Along the left side of a floor scrubber runs a fender that must swing up by hand, so that a disc brush 260 mm wide and 50 mm high can be slid out beneath it.

- Datums: x back from the machine's front, z from the floor, and depth inward from the fender's outer face.
- The front fender ends at x = 217. Cover must reach to x = 645. The brush lies at x = 190 to 450.
- Two friction hinges at x = 246 and 475, 3 N m together. Their pin is 32 mm deep at z = 139, in an 8 mm knuckle. Each leaf lies on top of the fender at z = 135, with two M4 screws 28 mm apart, 18 mm deep.
- Brackets with their tops at z = 132 end 14 mm from the outer face and should stop the fender when shut.
- A sensing strip 28 mm high sits outside from z = 30; its lead passes inward at x = 235, z = 54.
- A bristle strip inside takes M3 screws at x = 244 and 360, z = 42.
- 300 a year.

An angle of 3.04 mm S235 answers both needs: an upright wall for the strips and a level flange for the hinges. It is cut by laser, bent once and painted.

The wall is 105 mm high. The flange is 28 mm wide, which just reaches the hinge's knuckle. When shut it lies on the brackets over 14 mm of their length; a push low on the wall presses it harder onto them, so it cannot fold inward. The hinges then take the upward pull of that lever.

From x = 219 to 645 the rail is 426 mm long, longer than the brush, and leaves 2 mm to the front fender. The brush begins 27 mm ahead of that fender's end, so it must be drawn back at least that far as it slides out. The rail weighs about 1.3 kg, with its centre of mass 55 mm from the pin. On its way up it pulls with at most 1.3 x 9.81 x 0.055 = 0.7 N m, so hinges of 3 N m hold it open, with the rubber and bristles on it too.

The M4 and M3 holes are tapped in the sheet, so the screws end flush and need no nuts. One 5.5 mm hole lets the lead through.

The part in build123d (millimetres):

```python
"""Left bumper rail. x and z are the brief's; y runs from the machine's middle, so the outer face is at y = -320 and depth counts toward +y."""

import math
from functools import cache
from build123d import *

SIDES = (-1, 1)  # left, right
DOWN = (Align.CENTER, Align.CENTER, Align.MAX)
CUT = Mode.SUBTRACT
PLATE = 6.35
SHEET = 3.04
THIN = 2.28
BEND_R = {PLATE: 6.5, SHEET: 3.5, THIN: 2.5}
CLEAR = {3: 3.4, 4: 4.5, 5: 5.5, 6: 6.6, 8: 9}
BUMPER_X = 2
BUMPER_NOSE_Y = 167
BUMPER_Y = 320
BUMPER_Z = (30, 135)
BUMPER_JOINT, BUMPER_END, LEDGE, EDGE = 218, 645, 28, (9, 28)
SKIRT_T = 7
SKIRT_SCREW_X = (195, 244, 360)
SKIRT_SCREW_Z = 42
HANGER_SCREWS = (18, 28)
BOW_HANGER_X = 190
RAIL_HANGER_X = (246, 475)
RAIL_HINGE = (46, 3, 8)
RAIL_HINGE_SCREW = -45


def seat(point, outward):
    """The place of a screw: where its head bears, and the way that it comes out."""
    return Plane(point, z_dir=outward).location


def each(frames, places):
    return [frame * place for frame in frames for place in places]


def lifted(places, by):
    return [place * Pos(0, 0, by) for place in places]


ASTERN = (1, 0, 0)
BUMPER_CORNER_X = BUMPER_X + BUMPER_Y - BUMPER_NOSE_Y
HANGERS = [Pos(x, s * y, BUMPER_Z[1] - SHEET) * Rot(0, 0, s * turn) for s in SIDES
           for x, y, turn in (((BUMPER_X + BUMPER_CORNER_X) / 2, (BUMPER_NOSE_Y + BUMPER_Y) / 2, 135), (BOW_HANGER_X, BUMPER_Y, 90))]
RAIL_HANGERS = [Pos(x, s * BUMPER_Y, BUMPER_Z[1] - SHEET) * Rot(0, 0, s * 90) for s in SIDES for x in RAIL_HANGER_X]
EDGE_LEADS = [seat((x, s * BUMPER_Y, BUMPER_Z[0] + EDGE[1] - 4), (0, s, 0)) for x, s in ((BUMPER_JOINT - 35, -1), (BUMPER_JOINT + 17, -1), (BUMPER_JOINT + 17, 1))]
RAIL_HINGE_HOLES = [[Pos(x, s * HANGER_SCREWS[1] / 2, z + RAIL_HINGE[1]) for s in SIDES] for x, z in ((RAIL_HINGE_SCREW, 0), (-HANGER_SCREWS[0], SHEET))]  # in the hanger, and in the rail
RAIL_BASE_SCREWS, RAIL_LEAF_SCREWS = (each(RAIL_HANGERS, holes) for holes in RAIL_HINGE_HOLES)
SKIRT_SCREWS = [p * Pos(-SHEET - SKIRT_T, 0, SKIRT_SCREW_Z - p.position.Z) * Rot(0, -90, 0)
                for p in (*HANGERS[::2], *(Pos(x, s * BUMPER_Y) * Rot(0, 0, s * 90) for run in (SKIRT_SCREW_X[:1], SKIRT_SCREW_X[1:]) for s in SIDES for x in run))]  # four in the bow, two in each rail


def outline(plane, corners):
    """A polygon on a plane; a corner with a third number is rounded to that radius."""
    with BuildSketch() as sketch:
        points = [c[:2] for c in corners]
        area = sum(a[0] * b[1] - a[1] * b[0] for a, b in zip(points, points[1:] + points[:1]))
        Polygon(*(points if area > 0 else points[::-1]), align=None)
        for x, y, *radius in corners:
            if radius and radius[0]:
                fillet(sketch.vertices().sort_by_distance((x, y, 0))[0], radius[0])
    return plane * sketch.sketch


def beside(line, by):
    """A polyline moved to its left; each corner also says which way it turns (1 is to the left)."""
    ways = [(Vector(*b[:2]) - Vector(*a[:2])).normalized() for a, b in zip(line, line[1:])]
    moved = []
    for point, u, v in zip(line, ways[:1] + ways, ways + ways[-1:]):
        step = Vector(-u.Y - v.Y, u.X + v.X) * (by / (1 + u.dot(v)))
        moved.append((point[0] + step.X, point[1] + step.Y, round(math.copysign(1, u.cross(v).Z)) if u.dot(v) < 0.9999 else 0))
    return moved


def strip(plane, line, thickness, radius=None):
    """The section of a bent sheet that lies to the left of a line. A corner's third number is the radius on the line itself."""
    far = beside(line, thickness)
    radii = [c[2] if len(c) > 2 else (radius or BEND_R.get(thickness, 0)) + thickness * (f[2] > 0) for c, f in zip(line, far)]
    near = [(*c[:2], r * abs(f[2])) for c, f, r in zip(line, far, radii)]
    return outline(plane, near + [(*f[:2], (r - thickness * f[2]) * abs(f[2])) for f, r in zip(far, radii)][::-1])


def drill(places, diameter, depth=12, start=1):
    """Holes under the places, begun a little outside."""
    with Locations(*lifted(places, start)):
        Cylinder(diameter / 2, depth + start, align=DOWN, mode=CUT)


@cache
def make_left_bumper_rail():
    """It swings up on two friction hinges, and the brush slides out under it."""
    with BuildPart() as rail:
        line = [(LEDGE - BUMPER_Y, BUMPER_Z[1]), (-BUMPER_Y, BUMPER_Z[1]), (-BUMPER_Y, BUMPER_Z[0])]
        extrude(strip(Plane.YZ.offset(BUMPER_JOINT + 1), line, SHEET), BUMPER_END - BUMPER_JOINT - 1, dir=ASTERN)
        drill(RAIL_LEAF_SCREWS, 4)
        drill(SKIRT_SCREWS[4:], 3)
        drill(EDGE_LEADS[1:2], CLEAR[5])
    return rail.part


result = make_left_bumper_rail()
```
